A mower's cutting deck, with its engine on top, hangs from four lifting cranks, two on each side. I need the link between deck and cranks for one side; the machine has two, so 600 a year.

The datum is the deck's top face, midway between that side's two pivots. The pivots are 720 mm apart and 131 mm above the deck. At each, a 16 mm sleeve is clamped against the link's outer face by an M10 screw from the crank's side, and a thin lock nut goes on behind.

The deck is 4 mm sheet steel, flat from 409 mm ahead of the datum to 399 mm behind it. It is too thin to take the pivots' loads locally.

The hung unit weighs 111 kg, and its centre of mass lies about 95 mm behind the datum. On a 45° cross slope, 770 N acts sideways, and play may put all of it on one side's link. It works in wet grass and vibrates.

The thin deck decides the shape. Two separate ears would each bend the sheet under them, so I join them by a rib that runs along the deck and stiffens it. Ears and rib are one flat piece of 8 mm S235, laser-cut, welded to the deck and coated with it.

The rib is 30 mm high and 790 mm long, within the flat. With half the weight at mid-span it carries 545 N × 720 / 4 = 98 N m. Alone, without the deck's help, that gives 82 MPa.

Each ear is 36 mm wide round its pivot and widens to 44 mm at the deck. Sideways, the rear ear takes the larger share, 770 N × 455 / 720 = 487 N. This acts 101 mm above the rib on a section of about 42 × 8 mm: 110 MPa, under half of the steel's yield strength of 235 MPa. A radius of 20 mm eases the inner corner where ear meets rib, and the rib's ends slope down to 10 mm.

The pivot holes are tapped M10, so the screws need no loose nut to start in.

The part in CadQuery (millimetres):

```python
"""Hanger. Two ears on a rib that stiffens the deck from lip to lip; it is welded all round under the ears, and stitched between them.

The origin lies midway between the pivots and level with them, 131 above the deck's top face; x runs along the deck, y points up, and z is the thickness."""

import math
import cadquery as cq

SPIGOT_L = 4
HUB_L = 30
CUT_LOW = 35
CUT_HIGH = 125
CUT_Z = (CUT_LOW + CUT_HIGH) / 2
KNIFE_T = 5
KNIFE_STEP = 14
CARRIER_Z, CARRIER_T = CUT_Z + KNIFE_STEP + KNIFE_T + 1, 10
HOUSING_Z = CARRIER_Z + CARRIER_T + HUB_L
DECK_Z = HOUSING_Z + SPIGOT_L
LIFT_Y = (-345, 375)
LIFT_Z = 275
LINK_T = 8
HANGER_SPAN, HANGER_EYE, HANGER_FOOT = LIFT_Y[1] - LIFT_Y[0], 36, 44
HANGER_RIB, HANGER_TOE, HANGER_TOE_H, HANGER_R = 30, 35, 10, 20  # the rib's height; its ends beyond the pins, and their height; the radius where an ear meets it
SIDES = (1, -1)


def both_ways(half):
    """A symmetric outline from its +x half."""
    return [*half, *[(-x, y) for x, y in reversed(half)]]


foot, pin = DECK_Z - LIFT_Z, HANGER_SPAN / 2

hanger = (
    cq.Workplane("XY")
    .polyline(both_ways([(pin + HANGER_TOE, foot), (pin + HANGER_TOE, foot + HANGER_TOE_H), (pin + HANGER_TOE + HANGER_TOE_H - HANGER_RIB, foot + HANGER_RIB)]))
    .close()
    .extrude(LINK_T)
)

# where the ear's straight flank touches the round of its eye
eye_r = HANGER_EYE / 2
angle = math.atan2(foot, HANGER_FOOT / 2) + math.acos(eye_r / math.hypot(HANGER_FOOT / 2, foot))
touch_x, touch_y = eye_r * math.cos(angle), eye_r * math.sin(angle)

ear = (
    cq.Workplane("XY")
    .moveTo(-HANGER_FOOT / 2, foot)
    .lineTo(HANGER_FOOT / 2, foot)
    .lineTo(touch_x, touch_y)
    .threePointArc((0, eye_r), (-touch_x, touch_y))
    .close()
    .moveTo(0, 0)
    .circle(5)
    .extrude(LINK_T)
)
for s in SIDES:
    hanger = hanger.union(ear.translate((s * pin, 0, 0)))

inner_corners = [cq.selectors.NearestToPointSelector((s * (pin - HANGER_FOOT / 2), foot + HANGER_RIB, LINK_T / 2)) for s in SIDES]
hanger = hanger.edges(inner_corners[0] + inner_corners[1]).fillet(HANGER_R)

result = hanger
```
